- Forms the upper rim of a robot's wrist housing and holds its cap.
- The housing is a rolled steel shell, 196 mm inside. The part is welded in, level with the shell's top edge, which is the datum.
- Cap: a 3 mm disc, 162 mm across, with four M4 screws, 10 mm long, on a 150 mm circle at 45°. Its top must lie 15 mm below the datum, out of harm's way.
- A servo motor is lowered in through the part. It measures 108 mm across its corners, and its plugs reach 60 mm from the axis.
- Load: only the cap, and knocks on the rim.
- Dusty hall. 120 a year.

A ring with a ledge does the whole job: the ledge carries the cap, and the wall above it shields the cap's edge. I turn it from hollow bar, since most of a solid blank would end up as chips. S235 welds readily to the shell.

The outside is 195.6 mm, a loose fit in the rolled shell. The recess is 164 mm wide and 18 mm deep, so the 3 mm cap ends 15 mm below the rim with 1 mm of play all round.

The bore has to pass the motor with its plugs, which need 120 mm. At 136 mm there are 8 mm to spare on each side. That leaves a ledge 14 mm wide with the M4 threads in its middle. The ledge is 10 mm thick, and 7 mm of each screw engages. The ring is 28 mm high in all, which also stiffens the shell's open end.

The part in OpenSCAD (millimetres):

```openscad
// Wrist collar. z = 0 is its underside; the datum, the shell's top edge, lies at z = 28.

$fn = 360;

eps = 0.01;

LEAD_IN = 0.5;  // chamfer at the mouth of the recess
WELD_PLAY = 0.4;  // a disc in a rolled shell
HUB_T = 5;
WRIST_HUB_D = 206;
COLLAR_H = 28;
COLLAR_D = 164;
COLLAR_DEEP = 18;
COLLAR_BORE = 136;
CAP_HOLES = bolt_circle(150, 4, 45);

function polar(r, angle) = [r * cos(angle), r * sin(angle)];

function bolt_circle(d, count, start = 0) =
    [for (k = [0 : count - 1]) polar(d / 2, start + 360 * k / count)];

// Through holes along z.
module holes(spots, d, h) {
    for (p = spots)
        translate([p[0], p[1], -eps])
            cylinder(h = h + 2 * eps, d = d);
}

// A locating bore with its lead-in.
module pilot_bore(d, depth, face) {
    translate([0, 0, face - depth])
        cylinder(h = depth + eps, d = d);
    translate([0, 0, face - 1 - LEAD_IN])
        cylinder(h = 1 + LEAD_IN + eps, r1 = d / 2 - 1, r2 = d / 2 + LEAD_IN + eps);
}

WRIST_SEAT_D = WRIST_HUB_D - 2 * HUB_T - WELD_PLAY;

module collar() {
    difference() {
        cylinder(h = COLLAR_H, d = WRIST_SEAT_D);
        holes([[0, 0]], COLLAR_BORE, COLLAR_H);
        pilot_bore(COLLAR_D, COLLAR_DEEP, COLLAR_H);
        holes(CAP_HOLES, 4, COLLAR_H);
    }
}

collar();
```
